- Keeps walls off one propeller of a toy quadcopter. One design must serve all four corners.
- Datum: rotor axis, x outward along the arm, heights from the floor.
- Propeller: 65 mm radius, blades between z = 63.8 and 72.5.
- A flat wall may come from any direction within 45 degrees of x.
- Pod: a flat seat at z = 51.3, 11.5 mm in radius on the outward side. A peg at x = 7.2 tapers from 1.95 mm to 1.85 mm at z = 55. There are pilots for 1.7 x 7 mm screws at (6.6, ±6.6). A tower 6.4 mm across stands on the axis.
- Room: 90 mm radius, z = 85.
- Load: the craft, 110 g, hits a wall at 1.5 m/s. It should give way and spring back.
- Owners replace it themselves. 400,000 a year.

A stiff guard alone would pass the blow to the pod, so this one is a flat ABS frame below the blades, with a strip of EVA foam (50 kg/m³) glued round its rail to take the blow.

The rail has a radius of 68 mm and spans 100 degrees, a little beyond the directions a wall can come from. Three spokes, 35 degrees apart at the rail, run out to it between the screw heads. Spokes and rail are 3 mm wide and 6 mm deep, from z = 51.3 up, and end 6.5 mm below the blades. The strip, 18 mm thick and 10 mm high, is centred on the rail's height and reaches out to 87.5 mm. It is a piece of its own, die-cut as an arc from 10 mm sheet, so that it is glued on without being bent.

Thin round rods of polypropylene, which run out below the blades and then turn up to a rail round the tips, would not do. With three spokes that taper from 2.9 to 1.9 mm, one spoke yields at about 30 MPa x 1.19 mm³ / 15.1 mm = 2.4 N at the rail. The spokes' upper ends clear the blade tips by only 5.3 mm. Stopping 110 g within that takes 23 N, and all three spokes bear 7 N, so at 1.5 m/s they bend for good and the blades touch.

Thicker spokes of this shape are no cure: pushed in at the rail, they bow up into the blades.

The craft, 132 g with the heavier guards, brings 0.149 J. A wall 8 mm into the strip presses on 75 x 10 mm of it at about 0.06 MPa, which makes 45 N, and the foam has then taken about 0.4 x 45 N x 8 mm = 0.144 J. At 45 degrees, near the strip's end, the wall goes in about 10 mm and still stops 12 mm short of the blades. A spoke buckles upward only at π² x 2200 MPa x 54 mm⁴ / (4 x (54 mm)²) = 100 N, and the rail braces it sideways. A machined sample must take this hit, with the propeller on, before the mould is cut. The added 22 g raise the power to hover by 31%, so a charge flies for nearly a quarter less time.

A blind post fits over the pod's peg and takes side loads: 45 N shear the peg's root at 15 MPa, even without the screws' help. The plate, 3.4 mm thick, raises the screw heads to 54.7 mm, so the 7 mm screws bite 3.6 mm into the pod.

The model, in CadQuery, is the moulded frame without its foam strip:

```python
"""Guard."""

import math
import cadquery as cq

DRAFT = 0.75
POD_TOP = 51
CLEAR = 2.0
TOWER_D = 6.2
GUARD_R, GUARD_SWEEP = 68, 100  # a foam strip, 18 thick and 10 high, is glued round the rail
GUARD_SEAT, GUARD_PLATE, GUARD_PLATE_R, GUARD_PLATE_SWEEP = POD_TOP + 0.3, 3.4, 12.6, 140
BAR_WIDE, BAR_TOP = 3, GUARD_SEAT + 6  # spokes and rail
RAIL_BEAD = 3.4
SPOKE_FAN, SPOKE_ANGLE, SPOKE_FROM, SPOKE_TO = 4, 37, 4, 64.5  # the spokes fan out from a point on x, clear of the screw heads
GUARD_SCREWS = [(6.6, 6.6), (6.6, -6.6)]
GUARD_PEG_AT = 7.2
GUARD_PEG = 2
GUARD_POST_TOP = 58.5


def post(at, root, tip, d, draft=DRAFT):
    """An upright round boss, pin or bore, d across at its tip and drafted toward its root."""
    start, way = cq.Vector(*at, tip), cq.Vector(0, 0, root - tip)
    grow = abs(root - tip) * math.tan(math.radians(draft))
    if draft:
        return cq.Solid.makeCone(d / 2, d / 2 + grow, abs(root - tip), start, way)
    return cq.Solid.makeCylinder(d / 2, abs(root - tip), start, way)


def pad(at, size, root, tip, draft=DRAFT):
    """An upright rectangular pad, of that size at its tip and drafted toward its root."""
    grow = abs(root - tip) * math.tan(math.radians(draft))
    return (
        cq.Workplane("XY", origin=(*at, tip))
        .rect(*size)
        .workplane(offset=root - tip)
        .rect(size[0] + 2 * grow, size[1] + 2 * grow)
        .loft(ruled=True)
    )


def polar(r, angle):
    return r * math.cos(math.radians(angle)), r * math.sin(math.radians(angle))


def guard_plate(radius, bottom, top):
    """A sector round the shaft tower."""
    inner, half = TOWER_D / 2 + 0.8, GUARD_PLATE_SWEEP / 2
    return (
        cq.Workplane("XY", origin=(0, 0, bottom))
        .moveTo(*polar(inner, -half))
        .lineTo(*polar(radius, -half))
        .threePointArc((radius, 0), polar(radius, half))
        .lineTo(*polar(inner, half))
        .threePointArc((inner, 0), polar(inner, -half))
        .close()
        .extrude(top - bottom)
        .edges("|Z")
        .fillet(1)
    )


def guard_rail():
    """An arc round the rotor axis, drafted toward the seat as the spokes are."""
    half, grow = BAR_WIDE / 2, (BAR_TOP - GUARD_SEAT) * math.tan(math.radians(DRAFT))
    outline = [(-half - grow, GUARD_SEAT), (half + grow, GUARD_SEAT), (half, BAR_TOP), (-half, BAR_TOP)]
    return (
        cq.Workplane("XZ")
        .polyline([(GUARD_R + x, z) for x, z in outline])
        .close()
        .revolve(GUARD_SWEEP, (0, 0, 0), (0, 1, 0))
        .rotate((0, 0, 0), (0, 0, 1), -GUARD_SWEEP / 2)
    )


def guard_bores():
    return [post((GUARD_PEG_AT, 0), GUARD_SEAT - 1, GUARD_POST_TOP - 1, GUARD_PEG - 0.05, 0.5), *(post(at, GUARD_SEAT - 1, GUARD_SEAT + GUARD_PLATE + 1, CLEAR, 0) for at in GUARD_SCREWS)]


spoke = pad(((SPOKE_FROM + SPOKE_TO) / 2, 0), (SPOKE_TO - SPOKE_FROM, BAR_WIDE), GUARD_SEAT, BAR_TOP)
guard = (
    guard_plate(GUARD_PLATE_R, GUARD_SEAT, GUARD_SEAT + GUARD_PLATE)
    .union(post((GUARD_PEG_AT, 0), GUARD_SEAT + 0.5, GUARD_POST_TOP, GUARD_PEG + 1.7))
    .edges(">Z")
    .fillet(0.7)
)
for way in (0, 1, -1):
    guard = guard.union(spoke.rotate((0, 0, 0), (0, 0, 1), way * SPOKE_ANGLE).translate((SPOKE_FAN, 0, 0)))
guard = guard.union(guard_rail())
for way in (1, -1):
    guard = guard.union(post(polar(GUARD_R, way * GUARD_SWEEP / 2), GUARD_SEAT, BAR_TOP, RAIL_BEAD))
for bore in guard_bores():
    guard = guard.cut(bore)

result = guard
```
